- Tailstock quill of a grinder. It holds a Morse 4 dead centre. A spring pushes it forward; oil or a hand lever draws it back 30 mm.
- Distances run back from the housing's front face, quill forward.
- Housing bore: 60 mm to 80, 63 mm from 84 to 122, then a shoulder as front stop; 70 mm to 176, 73 mm from 180. A cap at 260 is the rear stop.
- Oil at 10 bar enters from above at 93.
- Spring: 34 mm outside, 110 mm long, its rear end at 240. It gives up to 490 N forward, 885 N drawn back.
- Key from above at 190: 7 mm wide, tip 29.5 mm off the axis.
- Lever pin from below at 200: 12 mm, tip 27 mm off the axis, swinging 2 mm sideways.
- The centre's point, 55 mm beyond its socket, stands 70 mm ahead of the face and carries 740 N, half the weight of a 150 kg shaft.
- 200 a year.

The quill must hold size under a heavy shaft, yet slide at every change of work. It is turned from 42CrMo4, nitrided against grit, and ground on body, piston and socket. Body and piston, 59.96 and 69.96 mm, guide it in the housing's 60 and 70 mm bores.

The step between them is the oil piston: 3.14 / 4 x (70² - 60²) = 1020 mm², or 1020 N at 10 bar against the spring's 885 N. An O-ring on each diameter seals it.

At the front stop a 68 mm collar rests on the shoulder. Oil would then reach only the ring inside 63 mm and push with 290 N, less than the spring's 490 N. A notch across the collar lets it past.

The lever's cross slot is 10 mm deep, which leaves 7 mm over the 36 mm spring bore. The keyway on top is 2 mm longer than the stroke at each end, so the key never acts as the stop.

The part in CadQuery (millimetres):

```python
"""Quill. Oil on its step, or the lever's pin in its cross slot, draws it back against the spring."""

import cadquery as cq

RUN = 0.04
MT4_D = 31.267
MT4_TAPER = 0.0519
MT4_SHANK = 102.5
SPRINGS = {"Pedal spring": (2, 23, 4, 46, 29), "Idler spring": (1.6, 17, 10, 70, 51.1), "Detent spring": (0.5, 3.8, 7, 11, 8.3), "Quill spring": (4.5, 34, 12, 135, 110)}
QUILL_OUT = 15
QUILL_D = 60
QUILL_PISTON_D = 70
QUILL_STEP = 122
QUILL_END = 230
QUILL_STROKE = 30
TAIL_PIVOT = (215, -56)
QUILL_PIN = (-QUILL_STROKE / 2, 56)
QUILL_SPRING = (130, 130 + SPRINGS["Quill spring"][4])
QUILL_SEALS = (45, 138)
KEY_SCREW = (7, 23, 6)
QUILL_KEYWAY = 29
QUILL_KEY = (190, 0, QUILL_KEYWAY + 0.5 + sum(KEY_SCREW[1:]))


def turned(profile):
    """Revolves corners (diameter, z) about the z axis."""
    return cq.Workplane("XZ").polyline([(d / 2, z) for d, z in profile]).close().revolve(360, (0, 0, 0), (0, 1, 0))


def stepped(start, *steps, bore=0, edge=0.5):
    """A shaft or sleeve from z = start, in steps (diameter, up to z), with both ends chamfered."""
    profile, z = [], start
    for d, end in steps:
        profile += [(d, z), (d, end)]
        z = end
    if edge:
        first, last = steps[0][0], steps[-1][0]
        profile = [(first - 2 * edge, start), (first, start + edge), *profile[1:-1], (last, z - edge), (last - 2 * edge, z)]
    return turned([(bore, start), *profile, (bore, z)])


def slot(z, travel, width, span):
    """A slot along z, cut through the given span of y."""
    low, high = span
    return cq.Workplane("XZ", origin=(0, high, z)).slot2D(travel + width, width, 90).extrude(high - low)


def seal_groove(d, z):
    """For an O-ring of cord 3, squeezed by a fifth, on a piston of diameter d."""
    return cq.Workplane("XY", origin=(0, 0, z - 2)).circle((d + 1) / 2).circle((d - 4.8) / 2).extrude(4)


def morse_socket(mouth, inward):
    """Morse 4."""
    depth = MT4_SHANK + 5
    return turned([(0, mouth), (MT4_D, mouth), (MT4_D - MT4_TAPER * depth, mouth + inward * depth), (0, mouth + inward * depth)])


quill = stepped(-QUILL_OUT, (QUILL_D - RUN, 60), (QUILL_D - 3, QUILL_STEP), (QUILL_PISTON_D - 2, QUILL_STEP + 6), (QUILL_PISTON_D - RUN, QUILL_END), edge=1)
for d, z in zip((QUILL_D, QUILL_PISTON_D), QUILL_SEALS):
    quill = quill.cut(seal_groove(d, z))
quill = quill.cut(morse_socket(-QUILL_OUT, 1))
quill = quill.cut(slot(QUILL_STEP - 2, 6, 10.1, (QUILL_D / 2 - 2, 40)))  # leads the oil past the stop collar
quill = quill.cut(cq.Workplane("XY", origin=(0, 0, QUILL_SPRING[0])).circle(36 / 2).extrude(QUILL_END - QUILL_SPRING[0]))
quill = quill.cut(cq.Workplane("XY", origin=(0, -30, TAIL_PIVOT[0] + QUILL_PIN[0])).box(70, 10, 12.1))
quill = quill.cut(slot(QUILL_KEY[0] - QUILL_STROKE / 2, QUILL_STROKE + 4, KEY_SCREW[0] + 0.1, (QUILL_KEYWAY, 40)))

result = quill
```
